This piece carries the turning neck of a robot's head on the shoulder beam, and limits its turn.

- Datum: the neck axis, and the underside of the beam's 3.04 mm sheet; heights go up.
- Beam: a 41.2 mm hole, and four M3 threads on a 51 mm circle, 65° and 115° to each side of straight ahead.
- Bearings: two, 25 x 37 x 7 mm, outer faces at 0 and 38.
- Neck post: 36 mm across above 39.5. A 5 mm pin stands out of it backward at height 44, to a radius of 22.5 mm.
- The pin must stop 48° to each side.
- A servo's case stands on the beam from 32 mm beside the axis.
- Loads: 200 N down with 14 N m of tilt; 8 N m of twist against the stop.
- Indoors; 1,000 a year.

Both bearing seats must be in line, so the housing is turned from 6061 bar. The seats are 0.01 mm under 37 mm to grip the outer rings, and a 34.5 mm bore between them leaves a ledge for each. With bearing centres 31 mm apart, 14 N m puts about 450 N on each bearing.

A 41 mm pilot centres the housing in the beam. The body is only 44 mm across, so a 58 mm flange, 7 mm thick, takes the screws; its 29 mm radius clears the servo.

The stop costs no extra piece. The body runs on 10 mm above the upper bearing as a crown, bored to 38 mm so that the bearing passes. Two opposite gaps, milled 8 mm deep, leave two lugs. Their flanks are set off from the axis so that the pin meets them along its length. The twist gives 8 N m / 20.5 mm = 390 N, which shears a lug's root, 3 x 25 mm, by only 5 MPa. But the round pin touches the flat flank along a 3 mm line, where the pressure peaks near 980 MPa. About half of that makes 6061-T6 yield, so a full twist leaves a mark some micrometres deep; the lug holds, and the stop's angle hardly changes. Lugs and screws repeat after half a turn, so it fits either way round.

The model, in build123d:

```python
"""Neck housing. The stop pin swings between the two lugs of its crown; they are alike, so it fits either way round."""

import math
from build123d import *

SHOULDER_RANGE = (-20, 90)
TURN_RANGE = (-45, 45)
NOD_RANGE = (-10, 25)
THICK_T = 3.04
CLEAR = {2.5: 2.9, 3: 3.4, 4: 4.5, 5: 5.5, 6: 6.6}  # ISO 273 clearance holes
NECK_BEARING = (25, 37, 7)
NECK_HOUSING = dict(body=44, length=38, screw=3, pcd=51, angles=(65, 115), flange=58, crown=10)  # the lugs of its crown are the neck's stops
HOUSING_FLANGE = 7
RING_PRESS = 0.01
OVERTRAVEL = 3
NECK_PIN = (5, 12)
LUG_H = 8


def rod(a, b, d, d_end=None):
    """A round bar from a to b, tapered if d_end is given."""
    plane, length = Plane(a, z_dir=Vector(b) - Vector(a)), math.dist(a, b)
    return Solid.make_cylinder(d / 2, length, plane) if d_end is None else Solid.make_cone(d / 2, d_end / 2, length, plane)


def polar(d, count, first=0):
    return [(d / 2 * math.cos(math.radians(first + 360 * k / count)), d / 2 * math.sin(math.radians(first + 360 * k / count))) for k in range(count)]


def paired(d, angles):
    """Points on a circle, at each angle to both sides of the x axis."""
    return [polar(d, 1, s * angle)[0] for angle in angles for s in (1, -1)]


def holes(plane, spots, d, depth=10):
    """Round holes square to a plane, to depth on both sides of it. Tapped holes have the thread's major diameter."""
    add([rod(*(tuple(plane.from_local_coords((u, v, w))) for w in (-depth, depth)), d) for u, v in spots], mode=Mode.SUBTRACT)


def housing_screws(housing):
    return paired(housing["pcd"], housing["angles"])


SHOULDER_SPAN, TURN_SPAN, NOD_SPAN = (last - first for first, last in (SHOULDER_RANGE, TURN_RANGE, NOD_RANGE))


def turned(*steps):
    """A profile for the lathe from (diameter, z) corners; a third number is the chamfer of that corner."""
    points = []
    for k, (d, z, *broken) in enumerate(steps):
        here = Vector(d / 2, z)
        others = [Vector(other[0] / 2, other[1]) for other in (steps[k - 1], steps[(k + 1) % len(steps)])]
        points += [here + (other - here).normalized() * broken[0] for other in others] if broken else [here]
    return [(p.X, p.Y) for p in points]


def spun(profile):
    with BuildPart() as part:
        with BuildSketch(Plane.XZ):
            Polygon(*profile, align=None)
        revolve(axis=Axis.Z)
    return part.part


def housing_profile(bearing, housing):
    """A bearing seat in each end, a pilot that enters the plate, a flange if the body is slender, and a crown that the bearing passes."""
    seat, pilot, bore, width, length, top = bearing[1] - RING_PRESS, bearing[1] + 4, bearing[1] - 2.5, bearing[2], housing["length"], THICK_T + HOUSING_FLANGE
    body, end, mouth = housing["body"], length + housing.get("crown", 0), bearing[1] + 1
    foot = [(housing["flange"], THICK_T, 0.3), (housing["flange"], top, 0.3), (body, top)] if "flange" in housing else [(body, THICK_T, 0.3)]
    head = [(mouth, end, 0.4), (mouth, length + 0.5), (seat, length - 0.4)] if "crown" in housing else [(seat, end, 0.4)]
    return turned((seat, 0, 0.4), (pilot, 0, 0.4), (pilot, THICK_T), *foot, (body, end, 0.5), *head, (seat, length - width), (bore, length - width), (bore, width), (seat, width))


LUG_ANGLE, CROWN_TOP = TURN_SPAN / 2 + OVERTRAVEL, NECK_HOUSING["length"] + NECK_HOUSING["crown"]

apex = NECK_PIN[0] / 2 / math.sin(math.radians(LUG_ANGLE))  # the pin meets a lug along its length
with BuildPart() as housing:
    add(spun(housing_profile(NECK_BEARING, NECK_HOUSING)))
    holes(Plane.XY, housing_screws(NECK_HOUSING), CLEAR[3], 12)
    with BuildSketch(Plane.XY.offset(CROWN_TOP)):
        with PolarLocations(apex, 2):
            Polygon((0, 0), *paired(2 * NECK_HOUSING["body"], [180 - LUG_ANGLE]), align=None)
    extrude(amount=-LUG_H, mode=Mode.SUBTRACT)

result = housing.part
```
